- Rear upright of the left end frame in a roll top desk's upper part, 60 a year.
- Datum: foot of its front edge, on the inner face. It stands on the desktop; the cap lies on it at 492 mm. The cap reaches 75 mm behind the datum.
- Front edge: joins a rail from 0 to 70 mm and another from 422 to 492, both with tongues 6 thick and 8.5 long, and a 6 mm panel between them. The upper rail and its tongue are grooved for the curtain too.
- Slatted curtain: slats 8 thick and 19 wide reach 8 mm past the inner face. Their path is vertical, 33.7 mm behind the datum, up to 405.6 mm, then bends forward at 76 mm radius. Fully open, the 6 kg curtain must stop with its tail about 80 mm up.
- Two cross rails, 44 high and 26 deep, butt the inner face, centred 43 mm back at heights 22 and 470.
- A removable 6 mm back ends flush with the rear, 5.5 mm past the inner face.

Everything the stile carries meets in a strip 62 mm wide, so I make it one piece of solid oak, 19 x 62 x 492, with the grain upright.

The curtain runs in a routed groove 11 wide and 9 deep. That leaves 3 mm beside the 8 mm slats, of which a 19 mm slat uses 0.6 in the 76 mm bend, and 10 mm of wood to the outer face. The groove's closed lower end is the curtain's stop, so no separate part is needed. Its corners keep a 3.2 mm radius for the cutter.

A groove 6.2 wide and 9 deep in the front edge takes both rails' tongues and the panel. A 6 x 6 rebate at the rear hides the back's edge, 17 mm clear of the curtain's groove.

The cross rails meet long grain here, so each gets two 8 mm dowels, 13 mm deep.

CAD program (FreeCAD, mm):

```python
"""Left gallery stile. The origin is on the inner face, level with the foot, 281 mm in front of the brief's datum; Y runs to the rear."""

import FreeCAD as App
import Part
from FreeCAD import Vector
from math import cos, dist, radians, sin

T = 19  # 3/4 in: frames, tops and thick plywood
PLY = 6  # panels, backs and drawer bottoms
FIT = 0.2  # room in grooves, housings and mortises
GROOVE, HOUSING = 9, 6  # depths for framed panels and for backs
DOWEL_D, DOWEL_IN, DOWEL_SPAN = 8, 12, 20  # two to the end of a rail
HANDS = (-1, 1)
BACK = 343
RAIL_H, RAIL_D = 26, 44
GALLERY_H = 492
WINDOW_BACK = 281
BACK_RAIL_Y = BACK - PLY - RAIL_H / 2
BACK_RAIL_ZS = (RAIL_D / 2, GALLERY_H - RAIL_D / 2)
BACK_DOWELS = [(BACK_RAIL_Y, z + k * DOWEL_SPAN / 2) for z in BACK_RAIL_ZS for k in HANDS]
SLATS = 34
PITCH = 19
LIFT_W = 67
TRACK_Y, TRACK_W, TRACK_DEPTH, KNEE_R, SLOPE_R, BEND_R, STROKE = -313, 11, 9, 94, 720, 76, 536
TRACK = [(87, 0), (KNEE_R * radians(28), KNEE_R), (SLOPE_R * radians(44), SLOPE_R),  # length and radius of each stretch
         (BEND_R * radians(18), BEND_R), (104, 0), (BEND_R * radians(90), BEND_R), (420, 0)]
STATIONS = [sum(length for length, _ in TRACK[:i]) for i in range(len(TRACK) + 1)]
FOLD_LINE = 0.8 - TRACK_W / 2  # the slats' backs lie by the inner wall
CORNER_R = 3.2  # at the track's closed end


def track(s, out=0):
    """The point (y, height) s along the track from the desktop, and so far outside its middle line."""
    y, z, heading = TRACK_Y, 0, radians(90)
    for start, (length, radius) in zip(STATIONS, TRACK):
        run = min(max(s - start, 0), length)
        turn = run / radius if radius else 0
        chord = 2 * radius * sin(turn / 2) if radius else run
        y, z, heading = y + chord * cos(heading - turn / 2), z + chord * sin(heading - turn / 2), heading - turn
    return y - out * sin(heading), z + out * cos(heading)


def curtain_end(s):
    """The rear end (y, height) of the curtain when it is raised by s."""
    point = track(s, FOLD_LINE)
    for width in [LIFT_W] + [PITCH] * SLATS:
        for _ in range(5):
            s += width - dist(track(s, FOLD_LINE), point)
        point = track(s, FOLD_LINE)
    return point


def rear_track():
    """The track from its rear bend down. Its rear end is the curtain's stop."""
    stop = curtain_end(STROKE)[1] - CORNER_R / 3
    y, top = track(STATIONS[5])
    z = top - BEND_R
    inner, outer = BEND_R - TRACK_W / 2, BEND_R + TRACK_W / 2
    k = cos(radians(45))
    outer_top, outer_side = Vector(0, y, z + outer), Vector(0, y + outer, z)
    inner_top, inner_side = Vector(0, y, z + inner), Vector(0, y + inner, z)
    outer_end, inner_end = Vector(0, y + outer, stop), Vector(0, y + inner, stop)
    outline = Part.Wire([
        Part.Arc(outer_top, Vector(0, y + k * outer, z + k * outer), outer_side).toShape(),
        Part.LineSegment(outer_side, outer_end).toShape(),
        Part.LineSegment(outer_end, inner_end).toShape(),
        Part.LineSegment(inner_end, inner_side).toShape(),
        Part.Arc(inner_side, Vector(0, y + k * inner, z + k * inner), inner_top).toShape(),
        Part.LineSegment(inner_top, outer_top).toShape(),
    ])
    solid = Part.Face(outline).extrude(Vector(-TRACK_DEPTH, 0, 0))
    corners = [
        e for e in solid.Edges
        if all(abs(v.Z - stop) < 1e-4 for v in e.Vertexes)
        and abs(e.Vertexes[0].X - e.Vertexes[-1].X) > TRACK_DEPTH / 2
    ]
    return solid.makeFillet(CORNER_R, corners)


stile = Part.makeBox(T, BACK - WINDOW_BACK, GALLERY_H, Vector(-T, WINDOW_BACK, 0))

panel_groove = Part.makeBox(
    PLY + FIT, 2 * GROOVE, GALLERY_H,
    Vector(-T / 2 - (PLY + FIT) / 2, WINDOW_BACK - GROOVE, 0),
)
back_housing = Part.makeBox(HOUSING, PLY, GALLERY_H, Vector(-HOUSING, BACK - PLY, 0))
dowel_holes = [
    Part.makeCylinder(DOWEL_D / 2, DOWEL_IN + 1, Vector(0, y, z), Vector(-1, 0, 0))
    for y, z in BACK_DOWELS
]

result = stile.cut([panel_groove, back_housing, rear_track()] + dowel_holes).removeSplitter()
Part.show(result)
```
